Two diagonal ties keep a book bay from leaning sideways. Design the long member of the tie; the other is a bought turnbuckle. We need 4,000 a year.

The turnbuckle ends in an open hook of 5 mm wire, inside radius 5 mm. Take its bearing point as the origin and its axis, which climbs at 45.7 degrees, as the datum line. The far end must hang on the lower edge of a hole in a post's vertical wall. That edge lies 1,058 mm along the line, 8 mm below it and 8 mm to one side. The hole is 10 wide and 20 high, and the wall 2 mm thick. Only the outside of the post can be reached.

The tie pulls with up to 410 N. It must go in and out by hand when slack. The room is dry.

With only one side of the wall in reach, the rod should hook straight into the hole. I bend it from 4 mm spring-steel wire.

Both ends have a centre-line radius of 8 mm, which matches the hole's two 8 mm offsets. The pull therefore acts 8 mm off the wire: 410 N x 8 mm / 6.3 mm³ = 520 MPa. Mild steel would straighten; spring steel holds.

At the turnbuckle the wire turns back through 180 degrees, with a 16 mm return leg. At the post, square to that loop, it turns through 135.7 degrees, so that its 8 mm tip hangs straight down behind the wall. The straight between the bends is about 1,046 mm. Both ends are chamfered by 0.5 mm for the hands that feed them in. The rod is zinc-plated after bending, then baked, as plating can embrittle hard wire.

CAD program (CadQuery, mm):

```python
"""Brace rod. Along x from the centre of the loop that takes the turnbuckle."""

from math import asin, atan2, cos, degrees, hypot, radians, sin, sqrt
import cadquery as cq

WIDTH = 950
TUBE_W = 40
WALL = 2
POST_X = (WIDTH - TUBE_W) / 2
INNER_X = POST_X - TUBE_W / 2
ANCHOR_L = 20
ANCHOR_LOW = 207
ANCHOR_HIGH = 1112
ROD_D, ROD_R = 4, 8  # wire, and centre-line radius of its bends
EYE_WIRE, EYE_R = 5, 7.5  # the same for a turnbuckle's hooks
ROD_BORE, EYE_BORE = ROD_R - ROD_D / 2, EYE_R - EYE_WIRE / 2  # inside radii
ROD_LOOP = 16  # return leg at the turnbuckle
ROD_TIP, ROD_CHAMFER = 8, 0.5  # hangs behind the upright's wall; both ends are chamfered
BUCKLE_SPAN = 176
RUN, RISE = 2 * (INNER_X + WALL), ANCHOR_HIGH - ANCHOR_LOW - ANCHOR_L  # between the anchors' bearing edges
BRACE_ANGLE = degrees(atan2(RISE, RUN) + asin(ROD_R / hypot(RUN, RISE)))
ROD_L = sqrt(RUN**2 + RISE**2 - ROD_R**2) - BUCKLE_SPAN - 2 * (EYE_BORE + ROD_BORE)  # between its bends

turn = radians(90 + BRACE_ANGLE)
loop_end = cq.Vector(ROD_LOOP, 0, -ROD_R)
loop_low = cq.Vector(0, 0, -ROD_R)
loop_mid = cq.Vector(-ROD_R, 0, 0)
loop_high = cq.Vector(0, 0, ROD_R)
shank_end = cq.Vector(ROD_L, 0, ROD_R)
hook_end = shank_end + cq.Vector(ROD_R * sin(turn), ROD_R * (cos(turn) - 1), 0)
tip = hook_end + cq.Vector(ROD_TIP * cos(turn), -ROD_TIP * sin(turn), 0)

path = cq.Wire.assembleEdges(
    [
        cq.Edge.makeLine(loop_end, loop_low),
        cq.Edge.makeThreePointArc(loop_low, loop_mid, loop_high),
        cq.Edge.makeLine(loop_high, shank_end),
        cq.Edge.makeTangentArc(shank_end, cq.Vector(1, 0, 0), hook_end),
        cq.Edge.makeLine(hook_end, tip),
    ]
)

rod = (
    cq.Workplane("ZY", origin=(ROD_LOOP, 0, -ROD_R))
    .circle(ROD_D / 2)
    .sweep(path)
    .faces("%PLANE")
    .edges()
    .chamfer(ROD_CHAMFER)
)

result = rod
```
